In a damper's reservoir, fast oil must pass down through this disc only above about 1.3 MPa, and come back up almost freely. It sits in a 34 mm bore on a 12.7 mm screw and seals there with an O-ring of 1.5 mm cord. Under its lower face lie three flat spring-steel shims, 30.5 mm across and 0.2 mm thick each, clamped over the inner 16 mm; they are bought flat, so they have no preload of their own. On the upper face rests a loose check plate, 31 mm outside and 15.3 mm inside, that lifts 1.2 mm for returning oil. A 15 mm spacer clamps the disc from above. We need 1,200 a year, machined from bar.

Flat shims on a flat seat would open at almost no pressure. So the lower face is dished by 0.25 mm, and clamping the shims into the dish bends them and loads their rims. The dish's flat floor is 21 mm across, much wider than the 16 mm clamp. Bent from the clamp to the rim, the shims have dropped only about 0.06 mm at 22 mm across. With an 18 mm floor the cone would have dropped 0.08 mm there, so they would bear on it and lose most of their load at the rim. With 21 mm it has dropped only 0.03 mm, and the shims stay clear of it up to their rims.

That alone does not give 1.3 MPa. The three shims then press on the rim with about 70 N, but oil fills the dish and pushes on them all the way out from the clamp. That counts as about 240 mm² at the rim, or 160 mm² if a third of it drains into the return channels, so they would open at 0.3 to 0.45 MPa. Shims 0.3 mm thick are 3.4 times as stiff and would open at 1.0 to 1.5 MPa. They must replace the 0.2 mm ones, and a test must then set the dish's depth. The model below still has the untested 0.25 mm depth, and it doesn't give the shims' thickness.

I turn the disc from 7075, 33.9 mm across and 8 mm thick. Six 5 mm ports lead down to the shims and three lead up to the check plate, all on a 23.5 mm circle. Channels 5.5 mm wide and 2 mm deep bring oil to each port from the rim, past the plate or shims that cover that face.

The dish is skimmed last and measured, because 0.02 mm of depth shifts the opening pressure by an estimated 1 bar, still to be tested.

The model, in CadQuery:

```python
"""Valve plate."""

import cadquery as cq

SKIRT_BORE = 34
CORD_W = 2.2
HUB_BORE = 12.75
REBOUND_PORTS = range(0, 360, 120)
COMPRESSION_PORTS = [a + step for a in REBOUND_PORTS for step in (40, 80)]
SHIMS = {"A": 38.1, "B": 34.3, "C": 30.5, "D": 26.7}
PIVOT_D = 16
PLATE_D, PLATE_H, PLATE_ROOT, PLATE_PCD, PLATE_PORT = SKIRT_BORE - 0.1, 8, 31.5, 23.5, 5
PLATE_CHANNEL_W, PLATE_CHANNEL_DEPTH = 5.5, 2
BLOW_OFF_PORTS, RETURN_PORTS = COMPRESSION_PORTS, REBOUND_PORTS
DISH = 0.25  # preloads the flat blow-off shims, which should open at 13 bar but as drawn open far below it
DISH_FLAT = PIVOT_D + 5  # the dish's floor reaches well past the clamp, so that the shims press at their rim


def polar(radius, angles):
    """Places at a radius, each turned to face outwards."""
    return [cq.Location((0, 0, 0), (0, 0, 1), a) * cq.Location((radius, 0, 0)) for a in angles]


plate = cq.Workplane("XY").circle(PLATE_D / 2).extrude(PLATE_H).faces(">Z").workplane().hole(HUB_BORE)

# each port is fed by an open channel in one face and shut on the other, by the shims below or the check plate above
for angles, z in ((BLOW_OFF_PORTS, PLATE_H), (RETURN_PORTS, 0)):
    channels = (
        cq.Workplane("XY", origin=(0, 0, z))
        .pushPoints(polar(PLATE_D / 2, angles))
        .slot2D(PLATE_D - PLATE_PCD + PLATE_CHANNEL_W, PLATE_CHANNEL_W)
        .extrude(PLATE_CHANNEL_DEPTH, both=True)
    )
    ports = (
        cq.Workplane("XY")
        .pushPoints(polar(PLATE_PCD / 2, angles))
        .circle(PLATE_PORT / 2)
        .extrude(PLATE_H)
    )
    plate = plate.cut(channels).cut(ports)

dish = (
    cq.Workplane("XZ")
    .polyline([(0, 0), (SHIMS["C"] / 2, 0), (DISH_FLAT / 2, DISH), (0, DISH)])
    .close()
    .revolve(360, (0, 0, 0), (0, 1, 0))
)

groove = (
    cq.Workplane("XY", origin=(0, 0, PLATE_H / 2))
    .circle(SKIRT_BORE / 2)
    .circle(PLATE_ROOT / 2)
    .extrude(CORD_W / 2, both=True)
)

result = plate.cut(dish).cut(groove)
```
